Two mast uprights on a stacker, 790 mm apart over their outer faces and 120 mm deep, must be held parallel against a side thrust of 1.5 kN by a cross member that passes behind two hydraulic rams. Taking the uprights' rear faces as datum, the rams reach back 72 mm, and a cabinet and a sheet guard both bear on a flat plane 90 mm back; the cabinet, 30 kg in all, takes two M8 screws here, 340 mm each side of the middle and 45 mm above the member's mid-height, and the guard two M6 screws at the same width, 45 mm below. It works indoors, and 60 a year are needed.

Only 18 mm lies between the rams and the plane where the cabinet bears, so a tube or deep channel won't fit. A flat 8 mm plate does, and leaves 10 mm to the rams.

Its ends are bent forwards into wings that lie on the uprights' outer faces and overlap them by 80 mm, which gives long weld seams. One laser-cut S235 blank with two bends makes the whole U, without corner welds.

The plate is 180 mm high, so both rows of screws fit with 45 mm to each edge. The side thrust acts about 146 mm ahead of the plate: 1,500 N × 146 mm / 1,920 mm³ gives 114 MPa. The four holes are tapped straight into the 8 mm plate, because nobody can hold a nut behind it once the rams are in.

CAD program (OpenSCAD, mm):

```openscad
// Lower tie. The uprights' rear faces lie at y = 720, and +y points forwards; z = 0 is the tie's mid-height.

$fn = 96;
eps = 0.01;

SIDES = [-1, 1];

PLATE = 8;
PLATE_BEND = 12;
WALL_Y = 630;
OUTER_X = 395;
TIE_H = 180;
TIE_END = 800;
LOWER_TIE = 1220;
TRAY_SCREWS = [for (s = SIDES) [s * 340, LOWER_TIE + 45]];
GUARD_TOP_SCREWS = [for (s = SIDES) [s * 340, LOWER_TIE - 45]];

middle = LOWER_TIE;
screws = [[8, TRAY_SCREWS], [6, GUARD_TOP_SCREWS]];

half = OUTER_X + PLATE;

// A block from y = rear to y = front, with its two rear corners rounded.
module outline(half_width, rear, front, r) {
    hull() {
        for (s = SIDES)
            translate([s * (half_width - r), rear + r])
                circle(r);
        translate([-half_width, rear + r])
            square([2 * half_width, front - rear - r]);
    }
}

// The section of the sheet, bent to the inside radius PLATE_BEND.
module bent() {
    difference() {
        outline(half, WALL_Y, TIE_END, PLATE_BEND + PLATE);
        outline(OUTER_X, WALL_Y + PLATE, TIE_END + eps, PLATE_BEND);
    }
}

// Holes through the rear wall.
module drill(d, spots) {
    for (p = spots)
        translate([p[0], WALL_Y - eps, p[1] - middle])
            rotate([-90, 0, 0])
                cylinder(d = d, h = PLATE + 2 * eps);
}

difference() {
    linear_extrude(height = TIE_H, center = true)
        bent();
    for (screw = screws)
        drill(screw[0], screw[1]);
}
```
